- Bottom member of a wooden window's outer frame, 800 mm wide and 70 mm deep. It sheds rain outward and carries the opening sash.
- Datum: mid-length, weather face, underside.
- A post stands on each end, flush with the end and both faces: 65 mm wide, but 50 mm over the front 49 mm. Its foot can be sawn to suit.
- Shut sash: 692 mm wide, 45 mm thick, flush in front, underside at 53 mm with 3 mm rounded edges, but the back edge is square over the last 67 mm at each end. At least 3 mm must stay free below it.
- A seal behind the sash needs an upright face 49 mm back, from 56 to 65 mm high.
- Hinge track, 300 x 20 mm: level seat at 45 mm, centred 199 mm along and 22.5 mm back; 4 x 25 mm screws at 59, 222 and 309 mm along.
- Two stay pegs: level seats at 65 mm, centred 60 and 240 mm along, 59.5 mm back; screws 16 mm either side.
- Loads: 120 N down on the track, 380 N along it at the middle screw.
- Outdoors; drips must not run back underneath. 600 a year.

Water has to leave by the front, yet the sash sits low over the sill, so the slope comes first.

- **Slope:** 8.5 degrees, from 43 mm high at the weather face. It leaves 3.6 mm under the sash's rounded back edge, and 3.2 mm under the square last 67 mm at each end. There 9 degrees would leave only 2.8 mm, 0.2 mm short of the need, and 12 degrees about 0.4 mm.
- **Upstand:** 21 mm thick and 65 mm high. It backs the seal and carries the pegs.
- **Ends:** the slope runs on through the post notches at full depth, so each post needs one bevel cut, at the same 8.5 degrees. Two dowel bores at each end stop the posts sliding downhill, beside two countersunk screw holes from below.
- **Track seat:** level at 45 mm. The slope is just under that height at the seat's front edge, so water runs out.
- **Drip groove:** 6 x 5 mm, starting 5 mm behind the weather face.

It is pine, crosscut from planed stock and routed from below and above. The slope is cut on a fixture tilted 8.5 degrees.

The part in CadQuery (millimetres):

```python
"""Sill."""

from math import cos, radians, sin, sqrt, tan
import cadquery as cq

WIDTH = 800
DEPTH = 70
JAMB_FACE = 50
SILL_FACE = 43
EASE = 3  # radius of the planed edges
STOP = 15  # height of the stop that the sash shuts on
SLOPE = 8.5  # fall of the sill, degrees; 9 would leave less than 3 mm under the sash's square ends
DRIP_W, DRIP_D, DRIP_Y = 6, 5, 8  # drip grooves under sill and sash
CORNER_IN, DOWEL_IN, CORNER_Y = 35, 20, (22, 52)  # corner screws and dowels, from the ends and from the weather face
DOWEL_D = 10
DOWEL_BORE = 26
GAP, SILL_GAP = 4, 10
SASH_T = 45
STRIP_GAP = 4
FRAME_SCREW = (5, 90)
HINGE_PILOT = (2.8, 24)
PILOT = (2.5, 28)
FRAME_CLEAR = 5.5
SWING = 90
CRANK, LINK = 80, 180  # from the shoe's pivot to the link's rivet on the sash, and on to its stud in the track
TRACK_L, TRACK_W, TRACK_H, TRACK_R, TRACK_END = 300, 20, 4.5, 4, 10  # it ends so far behind the pivot
LEAF_W = 14
LEAF_T = 2.5
SHOE_L = 18
WASHER = 0.5
END_SCREWS = (30, 280)
SEAT_PLAY = 0.2
ARM_L = 300
ARM_HOLES = range(60, ARM_L, 45)
PEGS = (ARM_HOLES[0], ARM_HOLES[-2])
PEG_SCREWS = 32
REBATE = SASH_T + STRIP_GAP
JAMB_W = JAMB_FACE + STOP  # also the sill's height
SASH_W = WIDTH - 2 * (JAMB_FACE + GAP)
STOP_Y = (REBATE + DEPTH) / 2  # middle of the stop, where the stay's pegs stand
HINGE_X, HINGE_Y = (SASH_W - LEAF_W) / 2, SASH_T / 2  # the pivot, when shut
STACK = TRACK_H + LEAF_T + 2 * WASHER  # from the track's seat to the sash's edge
SILL_SEAT = SILL_FACE + SILL_GAP - STACK
TRACK_SEAT = (TRACK_L + 2 * SEAT_PLAY, TRACK_W + 2 * SEAT_PLAY, TRACK_R + SEAT_PLAY)  # length, width, corner radius
TRACK_AT = TRACK_L / 2 - TRACK_END


def both(spacing, middle=0):
    return [middle - spacing / 2, middle + spacing / 2]


def rise(y, angle=SLOPE):
    return y * tan(radians(angle))


def shoe_travel(angle):
    """How far the shoes have slid when the sash stands open at this angle."""
    a = radians(angle)
    return CRANK * (1 - cos(a)) + LINK - sqrt(LINK**2 - (CRANK * sin(a)) ** 2)


def from_pivot(closing, *reaches):
    """Points on a hinge's line; closing is the way along x to the closing side."""
    return [(closing * (reach - HINGE_X), HINGE_Y) for reach in reaches]


STOP_AT = shoe_travel(SWING) + SHOE_L  # the stop is as long as the shoe, and held by the track's middle screw
TRACK_SCREWS = (END_SCREWS[0], STOP_AT, END_SCREWS[1])
SILL_JOINT = SILL_FACE + rise(sum(CORNER_Y) / 2)  # height of the lower dowels' middles
CORNER_HOLES, DOWEL_HOLES = ([(x, y) for x in both(WIDTH - 2 * inset) for y in CORNER_Y] for inset in (CORNER_IN, DOWEL_IN))
PEG_HOLES = [(x, STOP_Y) for at in PEGS for x in both(PEG_SCREWS, at)]


def drill(holes, z, diameter, depth):
    return cq.Workplane("XY", origin=(0, 0, z)).pushPoints(holes).circle(diameter / 2).extrude(-depth)


def pocket(middle, length, width, corner, z, depth):
    return (
        cq.Workplane("XY", origin=(*middle, z))
        .box(length, width, depth, centered=(True, True, False))
        .edges("|Z")
        .fillet(corner)
    )


sill = (
    cq.Workplane("YZ")
    .polyline([
        (0, 0),
        (DEPTH, 0),
        (DEPTH, JAMB_W),
        (REBATE, JAMB_W),
        (REBATE, SILL_FACE + rise(REBATE)),
        (0, SILL_FACE),
    ])
    .close()
    .extrude(WIDTH / 2, both=True)
    .edges("|X and (<Y or >Y)")
    .fillet(EASE)
)

for x in both(WIDTH - JAMB_W):  # sloped notches for the jambs
    sill = sill.cut(
        cq.Workplane("YZ", origin=(x, 0, 0))
        .polyline([(0, SILL_FACE), (DEPTH, SILL_FACE + rise(DEPTH)), (DEPTH, JAMB_W), (0, JAMB_W)])
        .close()
        .extrude(JAMB_W / 2, both=True)
    )

sill = sill.cut(
    cq.Workplane("XY", origin=(0, DRIP_Y, 0)).box(WIDTH, DRIP_W, DRIP_D, centered=(True, True, False))
)

# corner screws, countersunk from below
sill = (
    sill.copyWorkplane(cq.Workplane("YX"))
    .pushPoints([(y, x) for x, y in CORNER_HOLES])
    .cskHole(FRAME_CLEAR, 2 * FRAME_SCREW[0], 90)
)

sill = sill.cut(drill(PEG_HOLES, JAMB_W, *PILOT))

# the seat of a hinge's track and the bores for the dowels
sill = (
    sill.cut(pocket(from_pivot(-1, TRACK_AT)[0], *TRACK_SEAT, SILL_SEAT, STOP))
    .cut(drill(from_pivot(-1, *TRACK_SCREWS), SILL_SEAT, *HINGE_PILOT))
    .cut(drill(DOWEL_HOLES, SILL_JOINT + DOWEL_BORE, DOWEL_D, 2 * DOWEL_BORE))
)

result = sill
```
